Flexible leads leave a steel tray here and roll in a loop as a vehicle's drive unit steers. Their fixed end must be held so that the bending starts in the same place every time. Datum: the tray's top under the signal cable's middle, x across the leads; mm.

- Signal cable: 10 diameter at x 0.
- Two power bundles, side by side from x 4.9 to 54.1, 19.4 high, each of eight soft leads of 6.5 and 7.5.
- All lie on the tray and must neither slip nor be cut.
- Tray: 4.76 thick steel, which can be tapped beside the leads.
- Damp and dusty; leads are replaced in service.
- 120 a year, one per unit.

Soft jackets should not lie under a hard edge, so the clamp is acetal. At 120 a year it is milled from plate and needs no mould.

It is a bridge, 28 high and 16 long, open towards the tray. Leads are laid in place and the bridge is screwed down over them, so none has to be threaded through. One flat opening would leave the signal cable loose beside the taller bundles. The opening is therefore stepped: 11.5 high over the cable and 20.9 over the bundles, 1.5 more than each. A strip of soft rubber, 3 thick and about 40 Shore A, is glued under each roof and squeezes the leads by 1.5 without crushing them. There is 0.2 of play at the sides. The openings' upper corners are rounded by 3.5 and the step by 1.5.

The roof over the bundles is 7.1 thick. A leg of 14 at each end takes one M5 screw, its head seat 9 below the top. The head bears on about 33 mm² of acetal. The usual 10 N m for class 12.9 would press it with some 300 MPa and crush it, so the screws are tightened to 1 N m, about 30 MPa, with thread locker. That is some 1 kN each. The strips push back with 1.3 kN even at 2 MPa over all their 650 mm², so the screws still hold the legs down on the tray.

The strips are there because a bare roof with 0.5 of squeeze, 18.9 high, would let the bundles slip. Leads only 0.2 thinner than nominal, which is common, stack 18.9 high and would leave no squeeze. Under the strips such thin bundles still get 0.95. The strips are 14 long, and 4.5 and 42 wide, to lie on the flat of each roof. Acetal hardly takes glue, so they are stuck with instant glue over a primer for such plastics; the squeeze helps to keep them in place.

The opening's edges at both mouths lie across the jackets where the leads begin to move. Sharp edges could cut in there, so they are rounded by 1 all round.

CAD program (FreeCAD, mm):

```python
"""Loop clamp."""

from math import cos, radians, sqrt
import FreeCAD as App
import Part
from FreeCAD import Vector

SCREW_HOLE_D, SCREW_SINK_D = 5.5, 10  # M5

TRUNK_D = 10
LOOP_RADII = (347, 370)
TRUNK_R = 329
PHASE_D, AUX_D = 7.5, 6.5
ROW_DEPTHS = [PHASE_D / 2, PHASE_D / 2 + PHASE_D * cos(radians(30))]  # from the loop's outer face to the middle of each row
ROW_DEPTHS += [ROW_DEPTHS[1] + sqrt((PHASE_D + AUX_D) ** 2 - PHASE_D ** 2) / 2]
FEED_W = 3.5 * PHASE_D
FEED_H = ROW_DEPTHS[2] + AUX_D / 2
CLAMP_H, CLAMP_T, CLAMP_LEG, CLAMP_PLAY, CLAMP_SQUEEZE, CLAMP_CORNER_R, CLAMP_STEP_R, CLAMP_GRIP = 28, 16, 14, 0.2, 1.5, 3.5, 1.5, 19
CLAMP_LINING, CLAMP_MOUTH_R = 3, 1  # a strip of soft rubber is glued under each roof; the opening's edges are rounded at both ends
CLAMP_INNER_X, CLAMP_STEP_X, CLAMP_OUTER_X = -TRUNK_D / 2 - CLAMP_PLAY, LOOP_RADII[0] - TRUNK_R - FEED_W / 2 - CLAMP_PLAY, LOOP_RADII[1] - TRUNK_R + FEED_W / 2 + CLAMP_PLAY
CLAMP_SCREWS = [CLAMP_INNER_X - CLAMP_LEG / 2, CLAMP_OUTER_X + CLAMP_LEG / 2]


def rounded_outline(outline, y):
    """The face of a square-cornered outline of (x, z, radius) at y."""
    points = [Vector(x, y, z) for x, z, radius in outline]
    corners = []
    for i, at in enumerate(points):
        radius = outline[i][2]
        before = (points[i - 1] - at).normalize()
        after = (points[(i + 1) % len(points)] - at).normalize()
        middle = at + (before + after) * (radius * (1 - sqrt(0.5)))
        corners.append((at + before * radius, middle, at + after * radius))
    edges = []
    for i, (start, middle, end) in enumerate(corners):
        edges.append(Part.LineSegment(corners[i - 1][2], start).toShape())
        if outline[i][2]:
            edges.append(Part.Arc(start, middle, end).toShape())
    return Part.Face(Part.Wire(edges))


def loop_clamp_outline():
    """The bridge: a low opening for the trunk, and a higher one for both feeds."""
    left, right = CLAMP_INNER_X - CLAMP_LEG, CLAMP_OUTER_X + CLAMP_LEG
    trunk_roof, feed_roof = [height + CLAMP_LINING - CLAMP_SQUEEZE for height in (TRUNK_D, FEED_H)]
    return rounded_outline([
        (left, 0, 0),
        (CLAMP_INNER_X, 0, 0),
        (CLAMP_INNER_X, trunk_roof, CLAMP_CORNER_R),
        (CLAMP_STEP_X, trunk_roof, CLAMP_STEP_R),
        (CLAMP_STEP_X, feed_roof, CLAMP_CORNER_R),
        (CLAMP_OUTER_X, feed_roof, CLAMP_CORNER_R),
        (CLAMP_OUTER_X, 0, 0),
        (right, 0, 0),
        (right, CLAMP_H, 0),
        (left, CLAMP_H, 0),
    ], -CLAMP_T / 2)


clamp = loop_clamp_outline().extrude(Vector(0, CLAMP_T, 0))
mouths = [edge for edge in clamp.Edges if abs(edge.CenterOfMass.y) > CLAMP_T / 2 - 0.01
          and CLAMP_INNER_X - 0.01 < edge.CenterOfMass.x < CLAMP_OUTER_X + 0.01 and edge.CenterOfMass.z < CLAMP_H - 0.01]
clamp = clamp.makeFillet(CLAMP_MOUTH_R, mouths)

for x in CLAMP_SCREWS:
    clamp = clamp.cut(Part.makeCylinder(SCREW_HOLE_D / 2, CLAMP_H + 2, Vector(x, 0, -1)))
    clamp = clamp.cut(Part.makeCylinder(SCREW_SINK_D / 2, CLAMP_H - CLAMP_GRIP + 1, Vector(x, 0, CLAMP_GRIP)))

result = clamp
Part.show(result)
```
